- Wheel rim of a classroom robot car; it carries a stretched-on rubber tyre and is visible from the side.
- Datum: the outer end of the drive hexagon, on the axis. The tyre's middle lies in this plane.
- Hexagon: 8 across flats, free for 7 mm inboard of the datum, with an M2.5 thread in its end. Screw M2.5 x 6, head 5 across and 2.1 high.
- Tyre: beads 16 apart over their outsides, bore 34 before stretching, seat 35.2; foam ring inside, bore 35.2.
- A soft cap, head 6.3 x 1, skirt 5.4 x 1.5 with a ring barb 5.8 across, closes the screw hole; a blade must be able to lift it.
- Screw heads on the motor's bracket end 10.6 inboard.
- Load: 90 N radially, 0.15 N m.
- 12,000 a year.

Spokes, hexagon and tyre seat in one piece, 12,000 times a year, call for injection moulding; ABS also takes paint well. The tyre's seat is an undercut, so two slides form the bed between the lips. The rest draws straight out along the axis.

The rim is 18 wide, which puts its inner edge 1.6 mm clear of the bracket's screw heads. Lips 1 mm high hold the beads on a 35.2 bed, over a barrel 1.3 thick just behind the spokes, thinning to 1.1 at the inner lip and 0.8 at the outer one.

The hexagon socket is 8.2 across and 5 deep. Its floor seats on the hexagon's end, in the plane of the tyre's middle, so a radial load does not rock the wheel on its seat. The floor is 1.5 thick and leaves the screw 4.5 mm of thread.

Above the screw, a 5.4 bore takes the cap's skirt. A notch 0.8 deep runs under the cap's head from one spoke's slot, for the blade.

The part in FreeCAD (millimetres):

```python
"""Rim. z runs outward from its inner edge; the brief's datum is at z = 9."""

import math

import FreeCAD as App
import Part
from FreeCAD import Vector

M25_CLEAR = 2.7
COUPLER_AF = 8
RIM_W, LIP_D, LIP_W, BED_D, MOUTH_D, BARREL_D, RING_D = 18, 37.2, 1, 35.2, 34, 32.6, 31.4
SPOKES, SPOKE_BACK, SPOKE_DRAFT, DISH = 5, 12.8, 1.5, 2.8
SPOKE_ROOT_W, SPOKE_TIP_W, SPLIT_W, SPLIT_FROM, WINDOW_R = 7.2, 5.6, 2.3, 4.4, 3
LUG_D, LUG_CIRCLE, LUG_FLOOR = 2.4, 11, 14
WHEEL_HUB_D, WHEEL_HUB_Z, SOCKET_FLOOR, SOCKET_PLAY, SCREW_SEAT = 11.6, 4, 9, 0.2, 10.5
CAP_D = 6.3
CAP_SEAT = 14.3
CAP_BORE = 5.4
CAP_SKIRT = 1.5
NOTCH_W, NOTCH_DEPTH = 1.8, 0.8  # a blade gets under the cap from one spoke's split

Z_AXIS = Vector(0, 0, 1)


def polar(radius, angle):
    return radius * math.cos(math.radians(angle)), radius * math.sin(math.radians(angle))


def turned(place, points):
    """The points, turned about the origin by the place's angle and then shifted by its x and y."""
    x, y, turn = place
    c, s = polar(1, turn)
    return [(x + u * c - v * s, y + u * s + v * c) for u, v in points]


def profile(points):
    """An open or closed line through (radius, z) points."""
    return Part.makePolygon([Vector(r, 0, z) for r, z in points])


def revolved(wire):
    return Part.Face(wire).revolve(Vector(0, 0, 0), Z_AXIS, 360)


def opening(nose, radius, end, splay):
    """A cutter along +x with a round nose centred at x = nose; its sides splay by an angle and have the spokes' draft."""
    grow = (RIM_W - SPOKE_BACK) * math.tan(math.radians(SPOKE_DRAFT))
    wires = []
    for z, r in ((SPOKE_BACK, radius), (RIM_W, radius + grow)):
        u, y = polar(r, 90 + splay)
        x = nose + u
        end_y = y + (end - x) * math.tan(math.radians(splay))
        arc = Part.Arc(Vector(x, y, z), Vector(nose - r, 0, z), Vector(x, -y, z)).toShape()
        sides = Part.makePolygon([Vector(x, -y, z), Vector(end, -end_y, z), Vector(end, end_y, z), Vector(x, y, z)])
        wires.append(Part.Wire([arc] + sides.Edges))
    return Part.makeLoft(wires, True, True)


lip, bed, mouth, barrel, ring = (d / 2 for d in (LIP_D, BED_D, MOUTH_D, BARREL_D, RING_D))
half = 180 / SPOKES

# the dished face
centre, edge = Vector(CAP_D / 2, 0, RIM_W - DISH), Vector(bed - 0.3, 0, RIM_W - 0.2)
chord = edge - centre
sagitta = 50 - math.sqrt(50 ** 2 - (chord.Length / 2) ** 2)
crown = (centre + edge) * 0.5 + Vector(-chord.z, 0, chord.x) * (sagitta / chord.Length)
back = profile([(edge.x, edge.z), (edge.x, SPOKE_BACK), (0, SPOKE_BACK), (0, centre.z), (centre.x, centre.z)])
face = revolved(Part.Wire([Part.Arc(centre, crown, edge).toShape()] + back.Edges))

# five windows, and a split in each spoke
apex = SPOKE_ROOT_W / 2 / math.sin(math.radians(half))
tip_x, tip_y = turned((0, 0, half), [(lip + 4, -(SPOKE_TIP_W - 0.5) / 2)])[0]
splay = math.atan2(tip_y, tip_x - apex)
window = opening(apex + WINDOW_R / math.sin(splay), WINDOW_R, tip_x, math.degrees(splay))
split = opening(SPLIT_FROM + SPLIT_W / 2, SPLIT_W / 2, lip + 2, 0)
openings = []
for i in range(SPOKES):
    openings.append(window.rotated(Vector(0, 0, 0), Z_AXIS, half + i * 360 / SPOKES))
    openings.append(split.rotated(Vector(0, 0, 0), Z_AXIS, i * 360 / SPOKES))
face = face.cut(openings)

# barrel with two lips, and a ring behind the spokes
section = profile([
    (barrel + 0.2, 0), (lip, 0), (lip, LIP_W), (bed, LIP_W + 0.02),
    (bed, RIM_W - LIP_W - 0.02), (lip, RIM_W - LIP_W), (lip, RIM_W), (mouth, RIM_W),
    (barrel, SPOKE_BACK + 1.2), (ring + 0.03, SPOKE_BACK + 1), (ring, SPOKE_BACK),
    (barrel, SPOKE_BACK), (barrel + 0.2, 0),
])
tyre_bed = revolved(section)
tyre_bed = tyre_bed.makeFillet(0.4, [e for e in tyre_bed.Edges if e.CenterOfMass.z > RIM_W - 0.01])

# hub and hexagon socket
hub = Part.makeCone(WHEEL_HUB_D / 2 - 0.1, WHEEL_HUB_D / 2, SPOKE_BACK - WHEEL_HUB_Z, Vector(0, 0, WHEEL_HUB_Z))
flat = (COUPLER_AF + SOCKET_PLAY) / 2
flare = (SOCKET_FLOOR - WHEEL_HUB_Z) * math.tan(math.radians(0.6))
hexagons = []
for z, apothem in ((WHEEL_HUB_Z, flat + flare), (SOCKET_FLOOR, flat)):
    corners = [polar(apothem / math.cos(math.radians(30)), 30 + 60 * i) for i in range(6)]
    hexagons.append(Part.makePolygon([Vector(x, y, z) for x, y in corners + corners[:1]]))
hub = hub.cut(Part.makeLoft(hexagons, True, True))
hub = hub.makeChamfer(0.3, [e for e in hub.Edges
                            if abs(e.CenterOfMass.z - WHEEL_HUB_Z) < 0.01 and e.Length < COUPLER_AF])

rim = face.multiFuse([tyre_bed, hub]).removeSplitter()

# screw hole, its counterbore and the cap's seat
bore = revolved(profile([
    (0, SOCKET_FLOOR), (M25_CLEAR / 2, SOCKET_FLOOR), (M25_CLEAR / 2, SCREW_SEAT),
    (CAP_BORE / 2 - 0.03, SCREW_SEAT), (CAP_BORE / 2, CAP_SEAT - CAP_SKIRT),
    (CAP_BORE / 2, CAP_SEAT), (CAP_D / 2 + 0.15, CAP_SEAT), (CAP_D / 2 + 0.3, RIM_W),
    (0, RIM_W), (0, SOCKET_FLOOR),
]))
rim = rim.cut(bore)

lugs = []
for i in range(SPOKES):
    x, y = polar(LUG_CIRCLE / 2, half + i * 360 / SPOKES)
    lugs.append(Part.makeCone(LUG_D / 2 - 0.15, LUG_D / 2 + 0.15, RIM_W - LUG_FLOOR, Vector(x, y, LUG_FLOOR)))
rim = rim.cut(lugs)

# pry notch
notch_z, notch_h = CAP_SEAT - NOTCH_DEPTH, RIM_W - CAP_SEAT
outlines = []
for z, grow in ((notch_z, 0), (notch_z + notch_h, notch_h * math.tan(math.radians(SPOKE_DRAFT)))):
    x0, x1, y = -grow, SPLIT_FROM + SPLIT_W / 2 + grow, NOTCH_W / 2 + grow
    outlines.append(Part.makePolygon([Vector(x0, -y, z), Vector(x1, -y, z), Vector(x1, y, z),
                                      Vector(x0, y, z), Vector(x0, -y, z)]))
rim = rim.cut(Part.makeLoft(outlines, True, True))

result = rim.removeSplitter()
Part.show(result)
```
